In a breaker pole, a latched lever holds one end of the switch spring and lets it reverse when the latch gives way. All positions are from its pivot, a fixed 5.4 mm sleeve between bosses 1.76 mm apart. The latch is an upright edge straight below the pivot, its top 36.5 mm down, and needs 1 mm of overlap. The spring, of 0.85 mm wire and 6.2 mm outside, hooks on 17.5 mm forward and 12.5 mm down. It pulls rearward with 25 N on a line 10.3 mm from the pivot, and while latched its coils swing between 7 degrees above and 20 below level. Three 2.5 mm spring pins must be carried: for reset at 17 forward, 0.5 down; to strike the contact carrier at 10 forward, 4.7 down; to strike a trip cam at 10.7 forward, 25 down. Released, the lever falls 20 degrees and its lower end hits a housing wall. Production is 600,000 a year.

All the features lie in one plane and the bosses leave 1.76 mm, so a flat blank of 1.52 mm strip does the job. It is stamped soft, then hardened through to 48 HRC, because the tip slides off the latch under load and the same end strikes the wall. C45 takes that hardness by quenching in oil.

The tip presses on the latch with 25 × 10.3 / 37.5 = 7 N. Its rear edge stands upright below the pivot, so this force runs along the latch and does not push it open. The corner has only a 0.1 mm radius, to keep nearly all of the 1 mm overlap. The same straight edge meets the wall after the fall.

The plate is C-shaped and open to the rear, since the spring's coils lie in its plane and would otherwise hit it. The spring's hole is 1.9 mm wide. The 1.55 mm of steel behind it is the narrowest web, still wider than the strip is thick, as blanking requires. A phosphate coat protects the steel.

The part in build123d (millimetres):

```python
"""Cradle. X runs rearward and Y up; the pivot is at PIVOT, not at the origin."""

from build123d import *

PIVOT = (31.5, 98)  # the cradle turns on the fixed sleeve here
ANCHOR, RESET_PIN, KICKER_PIN, TRIP_PIN, PIN_D, HOOK_D = (14, 85.5), (14.5, 97.5), (21.5, 93.3), (20.8, 73), 2.5, 1.9
THICK = 1.52
SLEEVE_D = 5.4
LATCH_Z = 61.5
OVERLAP = 1
CUT = Mode.SUBTRACT


def outline(points, radius=0):
    """A polygon with rounded corners; a third number gives a corner its own radius."""
    with BuildSketch() as sketch:
        Polygon(*[p[:2] for p in points], align=None)
        for u, v, *own in points:
            if r := (own or [radius])[0]:
                fillet(sketch.vertices().sort_by_distance((u, v))[0], r)
    return sketch.face()


def disc(centre, d):
    return Pos(*centre) * Face(Wire.make_circle(d / 2))


tip = (PIVOT[0], LATCH_Z - OVERLAP)
with BuildPart() as cradle:
    with BuildSketch(Plane.XY.offset(-THICK / 2)):
        add(outline([(PIVOT[0], 102.7, 0), (11, 102.7, 4), (9.5, 78.5, 4), (tip[0] - 1.5, tip[1], 0.8), (*tip, 0.1), (tip[0], 66.3, 3),
                     (23.6, 74.6, 3), (14.2, 80.7, 1), (16.5, 84, 2), (16.5, 90.4, 0.8), (23, 90.4, 2.5), (28, 95.5), (PIVOT[0], 95.5)]))
        add(disc(PIVOT, 9.4))
        add([disc(PIVOT, SLEEVE_D + 0.15), disc(ANCHOR, HOOK_D)] + [disc(pin, PIN_D) for pin in (RESET_PIN, KICKER_PIN, TRIP_PIN)], mode=CUT)
    extrude(amount=THICK)

result = cradle.part
```
